Please draw the conductor for the right-hand phase of our fuse switch, from the board contact to the top jaw of the right fuse. The two overlap in height, which makes the route awkward.

All heights are from the unit's lower end, depths from the board's face, and sideways sizes from the middle to the right:
- Board contact: on a rear face at depth 1.5, height 94.5, 13.5 sideways, 12 mm high.
- Jaw: on a front face at depth 28.3, height 86.75, 11.75 sideways, 8 mm high.
- Jaw spring: put on from above round jaw and conductor, 6 mm high, 10.8 mm wide inside, its back 4.75 mm behind the jaw's seat.
- Side walls: 8.3 and 17.85 sideways.
- Above height 94.8, the housing closes off everything beyond depth 14.1.
- Below height 70.3, the handle's bearing is in the way.

It carries 125 A all day in a warm enclosure; aim for 3.5 A/mm². We build 40,000 switches a year, with one of these in each.

The only way forward is between the handle's bearing, which ends at 70.3 mm, and the jaw, which starts at 82.75 mm. A bend through the 4 mm left above the jaw would bar the spring, and higher up the housing is closed. So the track runs down from the board contact, crosses forward at 76.5 mm and comes up again under the jaw: a U, open at the top. The jaw's spring can be slipped over its free front end.

The detour costs little. About 57 mm of copper at 36.8 mm² has 0.027 mΩ, and 125² x 0.000027 = 0.4 W.

The walls allow a width of 9.2 mm, and 4 mm of thickness brings the density to 3.4 A/mm². Beside the jaw the outer edge is cut back to leave 7.85 mm, because the spring's leg stands there.

Hard ETP strip is blanked and bent in a progressive die, with inside radii of 3.2 mm. It is silvered once the jaw and the contact have been laser-welded on.

The model, in build123d:

```python
"""Supply track right.

X is the depth from the board's face and Y the height from the unit's lower end.
Z runs from the middle to the left, so this right-hand part lies at negative Z.
"""

from build123d import *

WIDTH = 49.5
HEIGHT = 174.5
HALF = WIDTH / 2
WALL = 1.5
DRAFT = 0.5
FRONT = Plane.XZ
FUSE_X = 11.75
LOWER_Z = 54
LOWER_BLADE = 38.3
UPPER_BLADE = 24
CLIPS_APART = 57.5
RIM_D = 56.5
SIDE_T = 4
SIDE_R = 3.2
JAW_W = 8
JAW_DROP = 10
PAD = 10
MID, HIGH = UPPER_BLADE - JAW_DROP, LOWER_BLADE - JAW_DROP
JAW_OUT = (CLIPS_APART + JAW_W) / 2
CLIP_W = 6
PLUG_W = 12
CHANNEL = (8.5, 17.7)
PITCH = 4.5
BOARD_Z = 94.5
BAR_CENTRES = 42
PLUGS = [(-3 * PITCH, BOARD_Z - BAR_CENTRES), (0, BOARD_Z + BAR_CENTRES), (3 * PITCH, BOARD_Z)]


def rect(u0, u1, v0, v1, r=0):
    return [(u0, v0, r), (u1, v0, r), (u1, v1, r), (u0, v1, r)]


def outline(points):
    """A face through corners (u, v), rounded corners (u, v, r) or arcs (through u, v, to u, v)."""
    with BuildSketch() as sketch:
        with BuildLine():
            if all(len(p) < 4 for p in points):
                FilletPolyline([p[:2] for p in points], radius=[sum(p[2:]) for p in points], close=True)
            else:
                for a, b in zip(points, points[1:] + points[:1]):
                    if len(b) == 4:
                        ThreePointArc(a[-2:], b[:2], b[2:])
                    elif a[-2:] != b:
                        Line(a[-2:], b)
        make_face()
    face = sketch.face()
    return face if face.normal_at().Z > 0 else -face


def pad(points, start, end, mode=Mode.ADD, on=FRONT, draft=DRAFT, pair=False):
    """Extrudes an outline from start to end, narrowing by the draft; pair repeats it on the other side."""
    solid = Solid.extrude(outline(points), (0, 0, abs(end - start)))
    if draft:
        solid = solid.draft(solid.faces().filter_by(Plane.XY, reverse=True), Plane.XY, draft)
    solid = on.offset(start) * (solid if end > start else solid.mirror(Plane.XY))
    return solid if mode == Mode.PRIVATE else add([solid, solid.mirror(Plane.YZ)] if pair else solid, mode=mode)


def pocket(points, mouth, floor, **how):
    return pad(points, mouth, floor, Mode.SUBTRACT, **how)


JAW_END = JAW_OUT + JAW_W / 2
CLIP_IN = JAW_OUT - CLIP_W / 2 - 0.1
WEB_Z = 76.5
SIDE_LOW = WALL + SIDE_T / 2
SIDE_HIGH = HIGH - SIDE_T / 2
SUPPLY_LEFT = [(SIDE_LOW, PLUGS[0][1] - PLUG_W / 2), (SIDE_LOW, WEB_Z), (SIDE_HIGH, WEB_Z), (SIDE_HIGH, LOWER_Z + JAW_END)], SIDE_T, SIDE_R
SUPPLY_RIGHT = [(SIDE_LOW, PLUGS[2][1] + PLUG_W / 2), *SUPPLY_LEFT[0][1:]], SIDE_T, SIDE_R


def strip(form, w0, w1):
    """A bent strip with its centre line in XY and its width along Z."""
    points, thick, radius = form
    ways = [(Vector(b) - a).normalized() for a, b in zip(points, points[1:])]
    left, right = [], []
    for point, a, b in zip(points, ways[:1] + ways, ways + ways[-1:]):
        mitre, turn = (a + b).rotate(Axis.Z, 90) * (thick / 2 / (1 + a.dot(b))), a.cross(b).Z
        for skin, s in ((left, 1), (right, -1)):
            corner = mitre * s + point
            skin.append((corner.X, corner.Y, 0 if a is b else radius + thick * (turn * s < 0)))
    pad(left + right[::-1], w0, w1, on=Plane.XY, draft=0)


def notch(d0, d1, z0, z1, w0, w1):
    pocket(rect(d0, d1, z0, z1), w0, w1, on=Plane.XY, draft=0)


form = SUPPLY_RIGHT
s = -1

with BuildPart() as bar:
    strip(form, *sorted(s * w for w in CHANNEL))
    notch(MID, RIM_D, LOWER_Z + CLIP_IN, HEIGHT, s * (FUSE_X + PAD / 2 - 0.4), s * HALF)

result = bar.part
```
